- Fixes the lower edge of a robot's thin front cover to the deck below it, with nothing visible outside.
- Datum: the deck's top, on the line of two M4 screws that come up through it, 85 mm each side of the centre.
- Cover: a 3 mm ABS skirt that starts 0.5 above the deck. Its inside is about 31 ahead of the screw line at the middle and 28 at the screws.
- The deck ends 27 behind the screw line.
- A foot that catches the skirt pulls it with about 100 N.
- The cover comes off for repairs, so the screws must hold after many removals.
- Indoor use; 100 needed yearly.

The skirt is curved and too thin to take a screw, so the foot is bonded to its inside and takes the screws itself. Its front face follows the skirt with a 0.1 mm bond gap. Such a fitted curve costs nothing extra in printed PA12, and 100 a year don't pay for a mould.

A strip 3.9 mm thick and 13 mm high runs the full 184 mm. The bond is then about 184 × 12.5 = 2,300 mm², and 100 N loads it with only 0.04 MPa.

At each end the strip grows into a block 14 mm wide, which reaches back 7 mm past the screw. Its hole is 5 mm wide and 10 mm deep for a brass M4 insert, since threads cut in nylon would wear with repeated removal. The flat underside pulls down onto the deck.

The model, in CadQuery:

```python
"""Front foot. Bonded inside the skirt; two screws from below, through the deck, draw it down.

x runs to the robot's rear and z up. The origin is on the floor under the drive axle, so the brief's datum lies at x = -232, z = 136.
"""

import math
import cadquery as cq

SIDES = (-1, 1)  # left, right
WALL = 3  # of all white covers
GLUE = 0.1  # bond line
SEAM_Z = 318  # between the lower covers and the dome
SKIN = [(-40, -275, 339, 221, 3.6, 3.9), (200, -272, 336, 218, 3.6, 3.9), (260, -269, 334, 214, 3.6, 3.9), (SEAM_Z, -262, 331, 208, 3.6, 3.8),
        (400, -245, 324, 197, 3.4, 3.7), (480, -223, 311, 182, 3.2, 3.5), (550, -196, 297, 162, 2.9, 3.1), (610, -156, 279, 138, 2.7, 2.7),
        (645, -119, 264, 116, 2.6, 2.5), (662, -94, 249, 95, 2.5, 2.3), (672, -72, 215, 72, 2.4, 2.2), (680, -42, 152, 44, 2.2, 2.1), (684, 0, 70, 15, 2, 2)]
BAND_LEVELS = (-40, 345)
SKIRT_IN = 7
DECK_Z = 136
COVER_SPACERS = [(-232, side * 85) for side in SIDES]


def polar(r, degrees):
    return r * math.cos(math.radians(degrees)), r * math.sin(math.radians(degrees))


def block(x, y, z):
    """A box between the given bounds."""
    (x0, x1), (y0, y1), (z0, z1) = sorted(x), sorted(y), sorted(z)
    return cq.Workplane("XY", origin=(x0, y0, z0)).box(x1 - x0, y1 - y0, z1 - z0, centered=False)


def skin_rows(levels, count):
    """Rows of the skin at even steps between two levels, on curves that never overshoot the given rows."""
    steps = [math.hypot(b[0] - a[0], sum(abs(b[i] - a[i]) for i in (1, 2, 3)) / 3) for a, b in zip(SKIN, SKIN[1:])]
    rates = [[(v - u) / h for u, v in zip(a, b)] for a, b, h in zip(SKIN, SKIN[1:], steps)]
    slopes = [rates[0], *([2 * p * q / (p + q) if p * q > 0 else 0 for p, q in zip(a, b)] for a, b in zip(rates, rates[1:])), rates[-1]]
    first, last = (sum(h * min(max((z - a[0]) / (b[0] - a[0]), 0), 1) for a, b, h in zip(SKIN, SKIN[1:], steps)) for z in levels)
    rows = []
    for i in range(count):
        s, k = first + i * (last - first) / (count - 1), 0
        while k < len(steps) - 1 and s > steps[k]:
            s, k = s - steps[k], k + 1
        t, h = s / steps[k], steps[k]
        rows.append([(1 + 2 * t) * (1 - t) ** 2 * a + t * (1 - t) ** 2 * h * p + t * t * (3 - 2 * t) * b + t * t * (t - 1) * h * q
                     for a, b, p, q in zip(SKIN[k], SKIN[k + 1], slopes[k], slopes[k + 1])])
    return rows


def skin_ring(z, nose, tail, half, ahead, behind, count=28):
    points = []
    for i in range(count):
        c, s = polar(1, 360 * i / count)
        n = behind if c > 0 else ahead
        r = (abs(c) ** n + abs(s) ** n) ** (-1 / n)
        points.append(cq.Vector((nose + tail) / 2 + r * c * (tail - nose) / 2, r * s * half, z))
    return points


def skin(levels, depth=0):
    """The body between two levels, or what lies a given depth under its surface."""
    rings = [skin_ring(*row) for row in skin_rows(levels, 9)]
    sections = []
    for k, ring in enumerate(rings):
        above, below = rings[min(k + 1, len(rings) - 1)], rings[max(k - 1, 0)]
        points = [p - (ring[(i + 1) % len(ring)] - ring[i - 1]).cross(above[i] - below[i]).normalized() * depth for i, p in enumerate(ring)]
        if k in (0, len(rings) - 1):
            level = sum(p.z for p in points) / len(points)
            points = [cq.Vector(p.x, p.y, level) for p in points]
        edge = cq.Edge.makeSpline(points, periodic=True, parameters=list(range(len(points) + 1)))
        sections.append(cq.Wire.assembleEdges([edge]))
    return cq.Workplane(obj=cq.Solid.makeLoft(sections))


(x, y), top = COVER_SPACERS[1], DECK_Z + 13
outer = skin(BAND_LEVELS, SKIRT_IN + WALL + GLUE).intersect(block((-400, x + 7), (-y - 7, y + 7), (DECK_Z, top)))
inner = skin(BAND_LEVELS, SKIRT_IN + 2 * WALL + 1).intersect(block((-500, 500), (7 - y, y - 7), (DECK_Z - 1, top + 1)))
inserts = cq.Workplane("XY", origin=(0, 0, DECK_Z)).pushPoints(COVER_SPACERS).circle(5 / 2).extrude(10)  # for M4 inserts
foot = outer.cut(inner).cut(inserts)

result = foot
```
